Each bogie of a small rail-guided cart turns 30° either way on a pin, which on the driven bogie also lets the motor leads down to the wheels; the cart has two, so 3,000 a year. Heights are from the underside of the turntable that the pin carries: the turntable is 6 mm thick with a 21 mm bore, on the driven bogie a plate with a 21.4 mm hole lies against its underside, and two 20 x 32 x 7 bearings, 2 mm apart, stand from 8 to 24 mm and must be held on the pin by a standard 20 mm circlip. It bears 60 N of weight, up to 27 mm off its axis, and a sideways knock of 150 N acting 45.5 mm below the datum, and plugs of 13.8 x 4.5 mm must pass through it.

The plug sets the bore: its diagonal is 14.5 mm, so I bore 16 mm and countersink both mouths to spare the leads. With a 20 mm bearing outside, that leaves a 2 mm wall.

The wall is enough. At the journal's root the knock gives 150 x 53.5 = 8,000 N mm, and the weight 60 x 27 = 1,600 N mm across it: 8,200 N mm together. The tube's section modulus is 464 mm³, so the stress is 18 MPa. Free-cutting steel carries that easily and turns fast.

The lower end is a 21.05 mm spigot pressed into the turntable. It runs 2 mm through, to centre the plate below. A 24 mm collar, 2 mm high, sits on the turntable and carries the lower bearing's inner ring. The 19.99 mm journal slides into both bearings by hand, and a groove just above them takes the circlip.

Journal, collar, groove and bore are cut in one set-up, so they run true. Blackening keeps off rust without building up on the fits.

The part in build123d (millimetres):

```python
"""Swivel pin. Z points up and counts from the floor that the cart runs on: the turntable's underside, the brief's datum, lies at z = 52."""

from build123d import *

TURNTABLE_Z = 52
TURNTABLE_T = 6
SPIGOT_D = 21
SWIVEL_Z = 60
SWIVEL_TOP = 80
SWIVEL_BORE = 16
SWIVEL_SHOULDER_D = 24
HOUSING_LIP = 2
B6804 = (20, 32, 7)
CLIP20 = (19, 1.3, 1.2, 2.6, 4)
SWIVEL_JOURNAL = 19.99
SPIGOT_TIGHT = 0.05


def only(builder):
    """The one solid of a finished piece."""
    solids = builder.part.solids()
    assert len(solids) == 1 and solids[0].is_valid, f"{len(solids)} solids"
    return Part() + solids[0]


def section(*points):
    """The half section of a turned piece, from radius and height."""
    with BuildSketch(Plane.XZ) as half:
        with BuildLine():
            Polyline(*points, close=True)
        make_face()
    return half.sketch


LIP_Z = SWIVEL_Z + B6804[2]
HOUSING_TOP = LIP_Z + HOUSING_LIP + B6804[2]
TURNTABLE_TOP = TURNTABLE_Z + TURNTABLE_T
SWIVEL_LOW = TURNTABLE_Z - 2
SWIVEL_GROOVE = (HOUSING_TOP + 0.05, HOUSING_TOP + 0.05 + CLIP20[1])


def swivel_profile():
    """The pin's outside, from the spigot that carries the turntable to the top of its journal."""
    spigot, shoulder, journal = (SPIGOT_D + SPIGOT_TIGHT) / 2, SWIVEL_SHOULDER_D / 2, SWIVEL_JOURNAL / 2
    return [(spigot - 0.5, SWIVEL_LOW), (spigot, SWIVEL_LOW + 1), (spigot, TURNTABLE_TOP), (shoulder, TURNTABLE_TOP), (shoulder, SWIVEL_Z), (journal, SWIVEL_Z),
            (journal, SWIVEL_TOP - 0.7), (journal - 0.7, SWIVEL_TOP)]


def swivel_bore():
    """Both mouths are countersunk, so that they don't chafe the leads."""
    r = SWIVEL_BORE / 2
    return [(r + 0.8, SWIVEL_LOW), (r, SWIVEL_LOW + 0.8), (r, SWIVEL_TOP - 0.8), (r + 0.8, SWIVEL_TOP)]


def ring(bore, outside, height, start=0):
    with BuildPart() as part:
        revolve(section((bore / 2, start), (outside / 2, start), (outside / 2, start + height), (bore / 2, start + height)))
    return part.part


with BuildPart() as pin:
    revolve(section(*swivel_profile(), *swivel_bore()[::-1]))
    add(ring(CLIP20[0], SWIVEL_SHOULDER_D, CLIP20[1], SWIVEL_GROOVE[0]), mode=Mode.SUBTRACT)

result = only(pin)
```
